A thumb pressed on the front of a curtain robot's side carrier frees it from the body. Design the catch, for left and right carriers, 200,000 a year. x outward from the robot's middle, y backward, z from the catch's middle; mm.

- Body: wall from x = 20.7 to 22.5, with windows 6.6 high at y = -13.3 to -9.4 and 13.9 to 17.8. The carrier is pushed on along x and must catch by itself.
- Carrier plate: x = 22.65 to 23.85, slot 6.3 high, y = -15 to 17.8; front edge cut back to y = -21.1 for the button, 15.2 high. Screw bosses behind it leave z = ±7.1 free.
- A lifting stem fills y = -7 to 5 from x = 24 outward.
- Cover: front skin from y = -24.7 (x = 22.8) to -21.7 (x = 28.5), with an opening 15 high. Ribs there stop the thumb's 40 N after 1.8 of travel. Another rib ends at y = 11.5, from x = 25.6 outward.
- Return spring: 2.8 across, 0.4 wire, at x = 27, z = 0, from y = -20.4 backward.

Button, bar and two hooks are one acetal moulding, which slides well on ABS without grease. It is the same above and below its middle, so turned over it fits the other carrier and one mould serves both.

The stem leaves little room, so the bar between the hooks is only 1.05 thick and lies in the plate's slot. It merely ties the hooks together. Behind each hook a wing, 12.6 high, bears on the plate and takes the pull.

The barbs reach 1.4 forward and hold the wall by 1.3; a stroke of 1.8 frees them by 0.5. Their faces lean 10°, little enough for friction to lock them. When the tab stops the latch they are 0.04 off the wall, and with 0.05 at the wings the carrier keeps 0.09 of play; faces 0.15 further in would leave it 0.24. They don't draw it wholly tight, because faces that met the wall early would hold the latch back by 5.7 times the overlap, and the button with it. Ramps on the tips push the latch back as the carrier goes on.

The button stands 0.3 proud and has three ribs for the thumb. The spring is pushed onto a spigot, which keeps it on during assembly. At the spring's seat the spigot is 2.15 across; at 2.0, the spring's inside, it wouldn't grip. It tapers to 1.8 at its tip, where the spring starts easily. A tab at y = 11.5 meets the cover's rib and keeps the latch in.

The model, in CadQuery:

```python
"""Release latch. The ribbed button and its bar with two hooks; z = 0 is its middle. A wing behind each hook takes its pull to the plate, so the bar only ties them."""

import math
import cadquery as cq

DRAFT = 0.7  # degrees
WIDTH, FRONT = 65, 26.2
FRONT_FULL = (0.71, 0.97)  # (handle, corner) of the section at the middle; 1 is square
SIDE, WALL = 22.5, 1.8
RELEASE_HIGH = 14.7
RELEASE_X = (22.8, 28.5)
RELEASE_PROUD = 0.3
RELEASE_RIBS = ((23.9, 12), (25.4, 8), (26.9, 4))  # x, length
BAR_HIGH, BAR_X, BAR_BACK = 6, (22.7, 23.75), 25.45
WING_HIGH, WING_X, WING_Y = 12.6, 23.9, (-10.5, 8.5, 18.5)  # the front wing's end, and both ends of the rear one
HOOK_Y, HOOK_T, HOOK_X, BARB, BARB_LEAN = (-13.2, 14), 1.8, (18.2, SIDE - WALL - 0.02), 1.4, 10  # a lean this slight locks itself by friction
LATCH_SPRING_X, LATCH_SEAT, LATCH_STOP = 27, -20.4, (27.4, 11.5)
LATCH_SPRING = (0.4, 2.8)  # wire, outside diameter


def front_face(x):
    """y of the pebble's front at x, at half height."""
    a, b = WIDTH / 2, -FRONT
    handle, corner = FRONT_FULL
    poles = ((a, 0), (a, handle * b), (corner * a, corner * b), (handle * a, b), (0, b))

    def bezier(t, i):
        return sum(math.comb(4, k) * t ** k * (1 - t) ** (4 - k) * pole[i] for k, pole in enumerate(poles))

    low, high = 0.0, 1.0
    for _ in range(60):
        t = (low + high) / 2
        if bezier(t, 0) > x:
            low = t
        else:
            high = t
    return bezier(t, 1)


inner, outer = RELEASE_X
face = [(x, front_face(x) - RELEASE_PROUD) for x in (inner, (inner + outer) / 2, outer)]
(front_end, rear_start, rear_end), (stop_x, stop_y) = WING_Y, LATCH_STOP

# the button, with rounded outer corners
latch = (
    cq.Workplane("XY")
    .moveTo(*face[0])
    .threePointArc(face[1], face[2])
    .lineTo(outer, LATCH_SEAT)
    .lineTo(BAR_BACK, LATCH_SEAT)
    .lineTo(WING_X, LATCH_SEAT - 2.7)
    .lineTo(inner, LATCH_SEAT - 2.7)
    .close()
    .extrude(RELEASE_HIGH / 2, both=True, taper=DRAFT)
)
rounded = (
    cq.Workplane("XZ")
    .center((inner - 3 + outer + 0.01) / 2, 0)
    .rect(outer - inner + 3.01, RELEASE_HIGH + 0.02)
    .extrude(30)
    .edges("|Y")
    .fillet(1.5)
)
latch = latch.intersect(rounded)

for x, long in RELEASE_RIBS:
    rib = (
        cq.Workplane("XY")
        .center(x, front_face(x) - RELEASE_PROUD + 0.15)
        .circle(0.5)
        .extrude(long / 2, both=True, taper=DRAFT)
    )
    latch = latch.union(rib)

# the wings
for start, end in ((LATCH_SEAT - 3, front_end), (rear_start, rear_end)):
    wing = (
        cq.Workplane("XY")
        .center((WING_X + BAR_BACK) / 2, (start + end) / 2)
        .rect(BAR_BACK - WING_X, end - start)
        .extrude(WING_HIGH / 2, both=True, taper=0.55)
    )
    latch = latch.union(wing)

# the bar and its hooks
nose, heel, (tip, catch) = HOOK_Y[0] - BARB - 0.1, HOOK_Y[1] + HOOK_T, HOOK_X
barb = catch - BARB * math.tan(math.radians(BARB_LEAN))
back = (WING_X + BAR_BACK) / 2
bar = (
    cq.Workplane("XY")
    .polyline([
        (BAR_X[0], nose), (back, nose), (back, front_end), (BAR_X[1], front_end + 0.5),
        (BAR_X[1], rear_start - 0.5), (back, rear_start), (back, stop_y), (stop_x, stop_y),
        (stop_x, stop_y + HOOK_T), (back, stop_y + HOOK_T), (back, heel), (BAR_X[0], heel),
    ])
    .close()
    .extrude(BAR_HIGH / 2, both=True)
)
for y in HOOK_Y:
    hook = (
        cq.Workplane("XY")
        .polyline([
            (BAR_X[1], y + HOOK_T), (tip, y + HOOK_T), (tip, y + 0.3), (barb - 0.3, y - BARB),
            (barb, y - BARB), (catch, y), (BAR_X[1], y),
        ])
        .close()
        .extrude(BAR_HIGH / 2, both=True)
    )
    bar = bar.union(hook)
latch = latch.union(bar)

# the spring is pushed onto it; at the seat it is still 0.15 over the spring's inside
peg = (
    cq.Workplane("ZX", origin=(LATCH_SPRING_X, LATCH_SEAT - 0.3, 0))
    .circle((LATCH_SPRING[1] - 2 * LATCH_SPRING[0] + 0.2) / 2)
    .extrude(2.3, taper=5)
)
latch = latch.union(peg)

result = latch
```
